- This plate joins a robot's pedestal to the welded tube frame beneath it.
- Datum: pedestal axis, x along the frame.
- Frame: two steel tubes 100 mm wide along x, centred on y = ±340, tops level.
- Pedestal foot: 500 mm square and 20 mm thick, held by M16 × 40 bolts at x, y = ±220. Two 12 mm dowels at (−220, 110) and (220, −110) must stay in the deck.
- Hose clamp: two M6 screws at (360, 263) and (360, 343).
- Tipping moment: 5 kN·m at peak, in any direction.
- Room: x within ±700, y within ±390.
- 200 a year, indoors, painted.

A 5 kN·m moment in the middle of a plate that spans 580 mm between tubes bends it with half of that on each side. I take S235, 800 mm long and 20 mm thick: 2,500 N·m over 53,300 mm³ is 47 MPa.

The thickness also suits the bolts. A 40 mm bolt through the 20 mm foot leaves 20 mm of thread in the deck, so nobody holds nuts under the frame.

The 800 mm length takes in the hose clamp's screws at x = 360. The width is 760 mm, 10 mm short of each tube's outer face, which leaves a ledge for the fillet weld.

Laser cutting gives the outline, the 15 mm holes and the pilot holes for the M16 bolts and the dowels in one setting. The 5 mm pilot holes for M6 are too narrow to laser-cut cleanly through 20 mm of steel, so these two are drilled. The M16 and M6 holes are then tapped, and the dowel holes finished 0.02 mm under 12 mm for a press fit. Four 15 mm holes lie at (±300, ±290).

CAD program (FreeCAD, mm):

```python
"""Deck."""

import FreeCAD as App
import Part
from FreeCAD import Vector

SKID_WIDTH = 780
DECK_LENGTH, DECK_T, DECK_HOLES = 800, 20, [(x, y) for x in (-300, 300) for y in (-290, 290)]
DECK_CLAMP_AT = (360, 290)  # anchors the conduits behind the pedestal
PLINTH_BOLTS = 440
MOUNT_DOWEL = 12
PLINTH_DOWELS = [(-220, 110), (220, -110)]
SNUG = 0.02
CLAMP_PITCH = 54
DECK_BLOCK_SCREWS = [(0, -CLAMP_PITCH / 2), (0, 53)]


def corners(pitch):
    return [(x * pitch / 2, y * pitch / 2) for x in (-1, 1) for y in (-1, 1)]


DECK_CLAMP_SCREWS = [(DECK_CLAMP_AT[0] + x, DECK_CLAMP_AT[1] + y) for x, y in DECK_BLOCK_SCREWS]
width = DECK_LENGTH
height = SKID_WIDTH - 20
thickness = DECK_T
radius = 4
holes = [(16, corners(PLINTH_BOLTS)), (15, DECK_HOLES), (MOUNT_DOWEL - SNUG, PLINTH_DOWELS), (6, DECK_CLAMP_SCREWS)]

plate = Part.makeBox(width, height, thickness, Vector(-width / 2, -height / 2, 0))
plate = plate.makeFillet(radius, [e for e in plate.Edges if e.BoundBox.ZLength > thickness / 2])

drills = [
    Part.makeCylinder(d / 2, thickness + 2, Vector(x, y, -1))
    for d, places in holes
    for x, y in places
]

result = plate.cut(drills)
Part.show(result)
```
